Please specify the line that takes disinfectant from a submerged pump up to a tray above the tank.

Datum is the stop inside the pump's outlet, a push-in coupling for 10 mm pipe that grips and seals by itself. The line runs straight up through a guide with a 10.1 mm bore, from 374 to 403 mm above the datum, and must stand clear of its top. The tray's liquid surface lies at 437 mm; end below it, so that nothing splashes. Guide and surface shift together by up to 4 mm up or 5 mm down, with the pads picked to suit each tank's height. When the tank's cover is lifted, the guide slides up off the line, which stays on the pump.

Flow is 60 L/h, and the pump has almost no pressure to spare. The line stands in hypochlorous acid or dilute peroxide all its life. 200 a year.

Straight rigid pipe does the whole job: it stands up by itself, and the guide can slide off it. A hose would need a clamp at the top that someone must undo inside the tank.

10 mm PVC pipe suits coupling and guide and resists the disinfectant, but not every length fits as it comes: standard pressure pipe may measure up to 10.2 mm outside, and would jam in the 10.1 mm guide. Order it at 9.9 to 10.05 mm outside, and try each length in a guide before it is cut. With a 1.5 mm wall the bore is 7 mm. At 60 L/h the liquid moves at 0.43 m/s and loses only about 20 mm of head over the length, which the weak pump can afford.

The length is 418 mm. That puts the mouth 15 mm above the guide and 19 mm below the surface, so it discharges quietly under liquid. Whatever pads the tank stands on, at least 11 mm and 14 mm of these remain.

Square saw cuts at both ends are nearly all the making it needs. Scrape off the burrs and break the outer edges by about 0.3 mm, or they score the coupling's O-ring and catch in the guide. The outside stays as extruded, smooth enough for the coupling's O-ring.

CAD program (CadQuery, mm):

```python
"""Riser."""

import cadquery as cq

DECK = 246
TANK_WALL = 4
PAN_WALL = 2
PAD_T = 5  # nominal: the pads are picked from sheet of 1 to 10 to suit each tank's moulded height
TANK_Z = DECK + PAN_WALL + PAD_T
PUMP_Z, PUMP_SOCKET = TANK_Z + TANK_WALL, 42
RISER_D, RISER_WALL, RISER_FOOT, RISER_TOP = 10, 1.5, PUMP_Z + PUMP_SOCKET, 717  # outside, wall, and the heights of its ends above the robot's floor; the guide slides on it, so the tank's cover lifts off it

bore = RISER_D - 2 * RISER_WALL
outside = RISER_D
end = RISER_TOP - RISER_FOOT

result = cq.Workplane("XY").circle(outside / 2).circle(bore / 2).extrude(end)
```
